An indoor robot needs a removable underside that carries its batteries, so that they can be changed from below. Datum: x from the middle, y backward, z from the ground.

- Two batteries, 151 × 65 × 94 mm and 2.15 kg each, lie across the robot from y = −20 to 110. They need air from below.
- Two straps, 16 × 1.5 mm, pass over both at x = ±34 and need an anchor behind.
- A separate front stop has M4 threads at x = ±52, y = −33. It must be adjustable against the batteries.
- The frames' feet have their undersides at z = 19.5, with M4 threads at x = ±90, y = −55, 0 and 55.
- Wheels of 130 mm turn about y = −47, z = 65, from x = ±98 outward.
- Nose skids fill x = ±68 to ±80.
- The frames' walls stand at x = ±80 to ±82, and the side rims begin at x = ±122.3.
- The shells end at z = 35. Keep more than 15 mm off the ground.
- When lifted, the batteries press with 84 N.
- Floors are wet-mopped.
- 800 a year.

The tray is 1.5 mm stainless sheet, laser-cut and bent: it stands mop water and scrapes without a coating. Between the screw rows, 180 mm apart, 84 N bends it by about 2,200 N mm. Under the batteries the air windows leave 54 mm of sheet, or 20 mm³ of section, so the stress is 108 MPa, about half the steel's yield of 205.

Tabs bent up from the same sheet locate the batteries. Four at their ends leave 0.5 mm of play each. Two behind them stand a strap's thickness off, and each has a 19 × 3 mm slot under a 5 mm bar for the strap. The front stop's holes are slots that allow 5 mm of adjustment.

Beside the wheels the sheet ends at x = ±96.5, 1.5 mm from the tyres. It widens to ±121 only from y = 4, behind them. At the front and at both rear corners it rises at 25 degrees almost to the shells' edge, so that a sill slides under it. The front ramp is 132 mm wide and passes between the skids.

CAD program (FreeCAD, mm):

```python
"""Floor. The batteries' tray: it drops out with them when its six screws are undone."""

import math
import FreeCAD as App
import Part
from FreeCAD import Vector

BASE_L = 370
BELLY_Z = 18
FLANK_Y = 75
SHEET, BEND_R = 1.5, 1.5
FOOT_X = 96.5
FOOT_SCREW_X = 90
FOOT_SCREW_YS = (-55, 0, 55)
FLOOR_X, WELL_Y, RAMP_X, REAR_RAMP_X, RAMP_ANGLE, RAMP_L = 121, 4, 66, 90.5, 25, 35
STOP_X, STOP_W, STOP_L, STOP_FOOT, STOP_PLAY = 52, 28, 15, 17, 5
END_STOP_YS, END_STOP_W, END_STOP_L, END_STOP_PLAY, END_STOP_ROOM = (26, 94), 16, 5, 0.5, (20, 22)  # the room is for the brake's die
STRAP_X = 34
STRAP_W = 16
STRAP_T = 1.5
STRAP_BAR = 5
BATTERY = (151, 65, 94)  # 12 V 7.2 Ah lead block with 6.35 blades
BATTERY_FRONT = -20


def sin(degrees):
    return math.sin(math.radians(degrees))


def cos(degrees):
    return math.cos(math.radians(degrees))


FLOOR_Z = BELLY_Z + SHEET
BEND_OUT = BEND_R + SHEET
BATTERY_YS = [BATTERY_FRONT + BATTERY[1] * k for k in (0.5, 1.5)]
SIDES = (-1, 1)
BATTERY_BACK = BATTERY_FRONT + 2 * BATTERY[1]
STOP_ROOTS = BATTERY_FRONT - STRAP_T - BEND_OUT, BATTERY_BACK + STRAP_T - BEND_R
STOP_TOPS = FLOOR_Z + BEND_OUT + STOP_L, FLOOR_Z + BEND_R + STOP_L
STOP_SCREWS = [(side * STOP_X, STOP_ROOTS[0] - STOP_FOOT / 2) for side in SIDES]


def flange(start, toward, up, width, leg, angle=90, t=SHEET, r=BEND_R):
    """A bend and its leg. start: the middle of the line where the sheet's inner face begins to curve."""
    toward, up = Vector(*toward), Vector(*up)
    across = toward.cross(up)
    centre = Vector(*start) + up * r - across * (width / 2)

    def point(radius, turn, along=0):
        return (centre + toward * (radius * sin(turn) + along * cos(turn))
                + up * (along * sin(turn) - radius * cos(turn)))

    inner, outer = r, r + t
    profile = Part.Wire([
        Part.Arc(point(inner, 0), point(inner, angle / 2), point(inner, angle)).toShape(),
        Part.LineSegment(point(inner, angle), point(inner, angle, leg)).toShape(),
        Part.LineSegment(point(inner, angle, leg), point(outer, angle, leg)).toShape(),
        Part.LineSegment(point(outer, angle, leg), point(outer, angle)).toShape(),
        Part.Arc(point(outer, angle), point(outer, angle / 2), point(outer, 0)).toShape(),
        Part.LineSegment(point(outer, 0), point(inner, 0)).toShape(),
    ])
    return Part.Face(profile).extrude(across * width)


def slot(length, width, placement):
    """A slot's face, its length between the centres of its ends."""
    c, r = length / 2, width / 2
    outline = Part.Wire([
        Part.LineSegment(Vector(-c, -r, 0), Vector(c, -r, 0)).toShape(),
        Part.Arc(Vector(c, -r, 0), Vector(c + r, 0, 0), Vector(c, r, 0)).toShape(),
        Part.LineSegment(Vector(c, r, 0), Vector(-c, r, 0)).toShape(),
        Part.Arc(Vector(-c, r, 0), Vector(-c - r, 0, 0), Vector(-c, -r, 0)).toShape(),
    ])
    return Part.Face(outline).transformed(placement.toMatrix())


def strap_slots(top):
    """Through an upright stop, under a bar that the straps go round."""
    upright = App.Rotation(Vector(1, 0, 0), 90)
    slots = []
    for side in SIDES:
        place = App.Placement(Vector(side * STRAP_X, BASE_L, top - STRAP_BAR - STRAP_T), upright)
        slots.append(slot(STRAP_W, 2 * STRAP_T, place).extrude(Vector(0, -2 * BASE_L, 0)))
    return slots


def plate(x, y, length, width):
    """A rectangle of the floor's sheet, centred on x, y."""
    return Part.makeBox(length, width, SHEET, Vector(x - length / 2, y - width / 2, BELLY_Z))


rear_stop, end_stop = STOP_ROOTS[1], BATTERY[0] / 2 + END_STOP_PLAY - BEND_R
floor = plate(0, 0, 2 * FOOT_X, 2 * FLANK_Y).multiFuse([
    plate(0, (WELL_Y + FLANK_Y) / 2, 2 * FLOOR_X, FLANK_Y - WELL_Y),
    plate(0, rear_stop / 2, 2 * end_stop, rear_stop),
]).removeSplitter()

openings = []
for side in SIDES:  # frees the front pair of end stops
    openings.append(plate(side * (end_stop + END_STOP_ROOM[0] / 2), END_STOP_YS[0], *END_STOP_ROOM))
for x, y in STOP_SCREWS:  # the front stop is set against the batteries
    place = App.Placement(Vector(x, y, BELLY_Z), App.Rotation(Vector(0, 0, 1), 90))
    openings.append(slot(STOP_PLAY, 4.5, place).extrude(Vector(0, 0, SHEET)))
for side in SIDES:
    for y in FOOT_SCREW_YS:
        openings.append(Part.makeCylinder(4.5 / 2, SHEET, Vector(side * FOOT_SCREW_X, y, BELLY_Z)))
for y in BATTERY_YS:  # air for the batteries
    window = plate(0, y, 110, 38)
    corners = [e for e in window.Edges if e.BoundBox.ZLength > SHEET / 2]
    openings.append(window.makeFillet(10, corners))
floor = floor.cut(openings)

stops = []
for side in SIDES:
    stops.append(flange((side * STRAP_X, rear_stop, FLOOR_Z), (0, 1, 0), (0, 0, 1), STOP_W, STOP_L))  # stops behind the batteries and at their ends
    for y in END_STOP_YS:
        stops.append(flange((side * end_stop, y, FLOOR_Z), (side, 0, 0), (0, 0, 1), END_STOP_W, END_STOP_L))
floor = floor.multiFuse(stops).cut(strap_slots(STOP_TOPS[1]))

ramps = [flange((0, -FLANK_Y, FLOOR_Z), (0, -1, 0), (0, 0, 1), 2 * RAMP_X, RAMP_L, RAMP_ANGLE)]
for side in SIDES:
    ramps.append(flange((side * (FLOOR_X + REAR_RAMP_X) / 2, FLANK_Y, FLOOR_Z), (0, 1, 0), (0, 0, 1), FLOOR_X - REAR_RAMP_X, RAMP_L, RAMP_ANGLE))
floor = floor.multiFuse(ramps).removeSplitter()

result = floor
Part.show(result)
```
